This block closes the far end of a linear axis's barrel, supports the drive screw's free end and carries a foot bracket. Distances run outward from the barrel's end face.

- Barrel: 34 H8 register round the screw's axis; four M6 threads, 18 mm deep, on a 36 mm square.
- A loose stop spacer, 33.7 mm across with an 18 mm bore, lies in the register from 3 mm inside the face. It can push outward with 1.7 kN.
- Screw: carries a 26 x 8 mm ball bearing at 3.5 to 11.5 mm; its tip is at 14.5 mm. It must be free to grow lengthwise.
- Four special screws: M6 shank 20 mm long, head 11 mm across and 21 mm long. The foot bolts into the heads but must clamp on the block.
- Foot load: up to 1,200 N across the axis, 600 N along it.
- A carriage passes 27 mm from the axis on one side.
- Indoors, dusty. 600 a year.

One piece has to centre on the barrel, hold a bearing and give the foot a flat face. I mill it from 6061-T6 square bar and anodise it black; 600 a year does not pay for a casting tool.

The block is 52 mm square, so its side stands 26 mm from the axis and clears the carriage by 1 mm. It is 25.5 mm thick. Counterbores 12 mm wide and 21.3 mm deep sink the screw heads 0.3 mm, so the foot clamps on aluminium. The 4.2 mm left under each head puts 15.8 mm of shank into the barrel.

A 33.95 mm spigot, 3 mm long, centres the block, and its end face backs the stop spacer. The 26 mm bearing bore ends 16.5 mm outside the barrel's face. That leaves 5 mm beyond the bearing and 2 mm beyond the screw's tip for growth. The bore must measure 26 H7 after anodising, so that the bearing can slide in it. The 9 mm floor keeps dust out.

The part in FreeCAD (millimetres):

```python
"""Idle block."""

import FreeCAD as App
import Part
from FreeCAD import Vector

EDGE = 0.5  # chamfer on machined edges and lead-ins
BLOCK_W, BLOCK_T, BLOCK_R = 52, 25.5, 7
BOLT_SQUARE = 36
HEAD_L = 21
HEAD_BORE = 12
HEAD_SEAT = HEAD_L + 0.3  # the heads lie under the face, so that the foot clamps on the block
END_HOLE = 7
REGISTER_D = 34  # bored H8 in both ends of the barrel
SPIGOT_D, SPIGOT_L = REGISTER_D - 0.05, 3
FLOAT_D = 26
FLOAT_DEPTH = 16.5


def edges_at(shape, z):
    return [e for e in shape.Edges if abs(e.CenterOfMass.z - z) < 1e-3]


def end_block():
    """The block stands on its outer face, z = 0, with Z toward the barrel, whose end face lies at z = BLOCK_T."""
    block = Part.makeBox(BLOCK_W, BLOCK_W, BLOCK_T, Vector(-BLOCK_W / 2, -BLOCK_W / 2, 0))
    block = block.makeFillet(BLOCK_R, edges_at(block, BLOCK_T / 2))
    block = block.makeChamfer(EDGE, edges_at(block, 0))
    holes = []
    for x in (-BOLT_SQUARE / 2, BOLT_SQUARE / 2):
        for y in (-BOLT_SQUARE / 2, BOLT_SQUARE / 2):
            holes.append(Part.makeCylinder(END_HOLE / 2, BLOCK_T + 2, Vector(x, y, -1)))
            holes.append(Part.makeCylinder(HEAD_BORE / 2, HEAD_SEAT + 1, Vector(x, y, -1)))
    return block.cut(holes)


top = BLOCK_T + SPIGOT_L

block = end_block()
spigot = Part.makeCylinder(SPIGOT_D / 2, SPIGOT_L, Vector(0, 0, BLOCK_T))
block = block.fuse(spigot).removeSplitter()
block = block.cut(Part.makeCylinder(FLOAT_D / 2, FLOAT_DEPTH + SPIGOT_L + 1, Vector(0, 0, BLOCK_T - FLOAT_DEPTH)))
block = block.makeChamfer(EDGE, edges_at(block, top))

result = block
Part.show(result)
```
